A driverless site forklift has four swinging wheel arms. This part joins each arm plate to its pivot. Distances run inward from the plate's outer face.

- The arm plate is 20 mm thick, with a 60.4 mm hole.
- A fixed 40 mm shaft passes through. Two flanged bronze bushes, 46 mm outside and 25 mm long, are pressed into the part's ends. Their 3 mm flanges turn between a collar and a chassis web, 103.4 mm apart.
- A lever or rocker is fixed round the part somewhere between 43 and 94 mm; its seat suits a diameter of 64 mm. Through the part it holds the arm against up to 1.1 kN m at the stops. In travel, a rocker's spring also presses down on it with 6.9 kN, at 68.5 mm.
- From 27 to 37 mm the part lies in a chassis notch 68 mm wide, open below.
- Wheel force, 61 mm outside the plate: 8 kN upward, or 3.6 kN with 2.2 kN sideways, 255 mm below the shaft.
- The arm swings 10 degrees each way, in wet cement dust, and must be greased from below, through an M6x1 nipple.
- 80 a year.

The wheel force lies outside the pivot, so the boss needs length: its full 97 mm puts the bush centres 72 mm apart. With a rocker, the inner bush then takes (3.6 × 73.5 + 2.2 × 255 + 6.9 × 56) / 72 = 16.8 kN in travel.

I turn it from S355, which welds well to the arm. A 60 mm spigot, 20 mm long, fills the plate's hole, and the 64 mm shoulder behind it sets the depth and takes a fillet. At that shoulder the inner bush's force, less the spring's, bends the 60/46 mm section with 16.8 × 64.5 − 6.9 × 48.5 = 749 N m, or 54 MPa. The 1.1 kN m at the stops twists it with 40 MPa. Even both at once give only √(54² + 3 × 40²) = 88 MPa, about a quarter of the steel's yield strength.

The 64 mm body passes the notch with 2 mm on each side. The 46 mm bore is finished after welding, in one pass, because heat would pull two separate seats out of line.

A grease hole, tapped M6x1 for the nipple, sits on a small flat at 33 mm. There it lies between the bushes, clear of the lever, and faces the notch's opening.

CAD program (CadQuery, mm):

```python
"""Pivot boss. z runs inward from the arm plate's outer face; +y points down on the forklift."""

import cadquery as cq

ARM_T = 20
BOSS_D, BOSS_SPIGOT_D, BOSS_L, BOSS_BORE = 64, 60, 97, 46
NIPPLE_Z = 33

NIPPLE_SEAT = BOSS_D / 2 - 1

r, hole, seat = BOSS_D / 2, BOSS_BORE / 2, BOSS_SPIGOT_D / 2

# The half section, as radius and height
body = (
    cq.Workplane("XZ")
    .polyline([
        (hole + 0.8, 0),
        (seat - 0.5, 0),
        (seat, 0.5),
        (seat, ARM_T),
        (r, ARM_T),
        (r, BOSS_L - 1),
        (r - 1, BOSS_L),
        (hole + 0.8, BOSS_L),
        (hole, BOSS_L - 0.8),
        (hole, 0.8),
    ])
    .close()
    .revolve(360, (0, 0, 0), (0, 1, 0))
)

# Grease nipple: a hole through the +y wall and a flat seat around it
nipple_hole = cq.Workplane("XZ", origin=(0, 0, NIPPLE_Z)).circle(6 / 2).extrude(-r)
nipple_flat = cq.Workplane("XZ", origin=(0, NIPPLE_SEAT, NIPPLE_Z)).rect(2 * r, 10).extrude(-r)

result = body.cut(nipple_hole).cut(nipple_flat)
```
